- Holds three things above a wrist joint's circuit board: the end bearing of a turning cable tube, an encoder's read head and the cable bundle.
- Datum: the joint's axis, angles from the side branch. The underside is 20 mm above the board.
- Stands on three pillars at radius 45.5, at 66°, 180° and 294°, with Ø5 spigots 2.5 long and M3 screws.
- Bearing: 23 outside, 4 wide, free to slide.
- Read head: 14 x 20, underneath, centred at radius 16.5 and 66°; two M3 screws at radius 19.5, 6.5 either side.
- The Ø10 bundle is tied down at radius 16, toward 125°, by an M3 foot.
- Power plugs rise 24 mm from the board at radius 31, at 125° and -23°, and are pulled upward.
- Light loads. 600 a year.

The plugs stand taller than the gap under the plate, so a full disc would foul them. I make a star: a 35 mm hub, three arms 12 mm wide to the pillars, and a short tongue for the cable tie that ends before the plug. The plugs then come out between the arms with the plate in place.

The first arm widens to 22 mm over the read head and backs nearly all of it, since its gap to the encoder ring must not change.

The plate is 5 mm 5052-H32. That holds the bearing's whole width, and leaves 2 mm over the 3 mm deep spigot holes in the underside. The outline is laser cut. The bearing's bore of 23.02 and the spigot holes are then machined on the mill, because they set the tube's centre and a laser edge is too rough for a sliding fit.

CAD program (CadQuery, mm):

```python
"""Small cable plate."""

import math
import cadquery as cq

TUBE_SOCKET = (-28, 13)
# motor, shaft and bearings
tail_bearing = ("6703", 17, 23, 4)
# brake, encoders and board
pillar_r, pillar_d, pillar_spigot_d, pillar_screw = 45.5, 7, 5, (3, 60)
encoder_r = 17.5
clip_r = 16
FLOAT = 0.02
READ_HEAD, READ_HEAD_SCREW = (14, 20, 4), (3, 6.5)  # along the radius, across and high; its screws from its middle
PILLAR_ANGLES = (66, 180, 294)
PILLAR_SPIGOT = 2.5
CABLE_PLATE_T = 5
BOARD_TURN = 30
CLEAR = {3: 3.4, 4: 4.5, 5: 5.5, 6: 6.6, 8: 9, 10: 11, 12: 13.5, 16: 17.5}


def polar(radius, angle):
    return radius * math.cos(math.radians(angle)), radius * math.sin(math.radians(angle))


def turned(angle):
    """A workplane on the plate's underside, with x along an arm."""
    return cq.Workplane("XY").transformed(rotate=(0, 0, angle))


def read_head_place():
    """Under the cable plate's first arm."""
    return turned(PILLAR_ANGLES[0]).center(encoder_r - 1, 0)


def read_head_screw_points():
    return [(READ_HEAD_SCREW[0], side * READ_HEAD_SCREW[1]) for side in (-1, 1)]


def clip_place():
    """On the harness's way from the tube to its socket."""
    x, y = TUBE_SOCKET
    return turned(math.degrees(math.atan2(y, x)) - BOARD_TURN).center(clip_r, 0)


def rounded_plate(place, length, width):
    return place.box(length, width, CABLE_PLATE_T, centered=(True, True, False)).edges("|Z").fillet(4)


def cable_plate():
    """A star that carries the cable tube's tail bearing, the read head and the harness clip; the plugs go in between its arms"""
    long = pillar_r + pillar_d / 2 + 1
    pillars = cq.Workplane("XY").pushPoints([polar(pillar_r, angle) for angle in PILLAR_ANGLES])

    plate = cq.Workplane("XY").circle(tail_bearing[2] / 2 + 6).extrude(CABLE_PLATE_T)
    for angle in PILLAR_ANGLES:
        plate = plate.union(rounded_plate(turned(angle).center(long / 2, 0), long, 2 * pillar_d - 2))
    plate = plate.union(rounded_plate(read_head_place().center(-4, 0), READ_HEAD[0] + 10, READ_HEAD[1] + 2))
    plate = plate.union(clip_place().center(-clip_r / 2, 0).slot2D(clip_r + 10, 10).extrude(CABLE_PLATE_T))

    return (
        plate
        .cut(cq.Workplane("XY").circle((tail_bearing[2] + FLOAT) / 2).extrude(CABLE_PLATE_T))
        .cut(pillars.circle(CLEAR[pillar_screw[0]] / 2).extrude(CABLE_PLATE_T))
        .cut(pillars.circle(pillar_spigot_d / 2).extrude(PILLAR_SPIGOT + 0.5))
        .cut(read_head_place().pushPoints(read_head_screw_points()).circle(CLEAR[3] / 2).extrude(CABLE_PLATE_T))
        .cut(clip_place().circle(3 / 2).extrude(CABLE_PLATE_T))
    )


result = cable_plate()
```
